- Supports the lower end of a valve actuator's output shaft, which turns 90° at 3°/s.
- Heights are from the actuator's mounting face; nothing may stand below 0.
- Housing: a 32 mm bore through an aluminium hub whose top face is at 18.
- Shaft: a 27.96 mm ground journal from height 2 to 20, where a 36 mm collar begins and rests on the bush.
- An O-ring on the journal, at heights 4 to 6.7, seals against the bush's bore.
- Load: about 6 kN sideways when the shaft is forced against its end stop, and 0.6 kN down through the collar.
- Greased once, for life. 3000 a year.

One piece must guide the shaft, carry its collar and give the O-ring a smooth bore. A flanged bush turned from bronze tube does all three. Bore, seat and the flange's underside are cut in one chucking, so they run true to each other.

The sleeve reaches 17.5 mm down from the flange and ends 0.5 mm above the mounting face. Less the chamfers and the O-ring's groove, 14.3 mm of the bore bear on the journal: 6000/(28 × 14.3) = 15 MPa. The flange is 36 mm across and 2 mm thick. It fills the gap between hub and collar and keeps steel off aluminium.

The outside is 32.06 mm, for a press fit. The bore is made 28.05 mm, since pressing closes it by about 0.05 mm; some 0.04 mm of play is left on the journal. The shaft enters from above, where the chamfer at the flange's mouth leads journal and O-ring in; the one at the lower mouth only breaks the edge.

The part in CadQuery (millimetres):

```python
"""Lower bush. Height 0 here is the flange's underside, 18 mm above the actuator's mounting face."""

import cadquery as cq

HUB_TOP = 18
LOWER_BUSH_D = 32
LOWER_JOURNAL = 28
BUSH_PRESS = 0.06
CLOSE_IN = 0.05


def turned(profile):
    """A solid of revolution through (diameter, height)."""
    return (
        cq.Workplane("XZ")
        .polyline([(d / 2, height) for d, height in profile])
        .close()
        .revolve(360, (0, 0, 0), (0, 1, 0))
    )


COLLAR_FROM = HUB_TOP + 2


def flanged_bush(bore, outside, length, flange_d, flange_t):
    """From the bore at the plain end, round the outside, to the bore at the flange, which begins at height 0."""
    return [
        (bore + 0.8, -length),
        (outside - 0.8, -length),
        (outside, 0.6 - length),
        (outside, 0),
        (flange_d, 0),
        (flange_d, flange_t),
        (bore + 1.4, flange_t),
        (bore, flange_t - 1),
        (bore, 0.4 - length),
    ]


LOWER_BUSH = flanged_bush(LOWER_JOURNAL + CLOSE_IN, LOWER_BUSH_D + BUSH_PRESS, HUB_TOP - 0.5, 36, COLLAR_FROM - HUB_TOP)

result = turned(LOWER_BUSH)
```
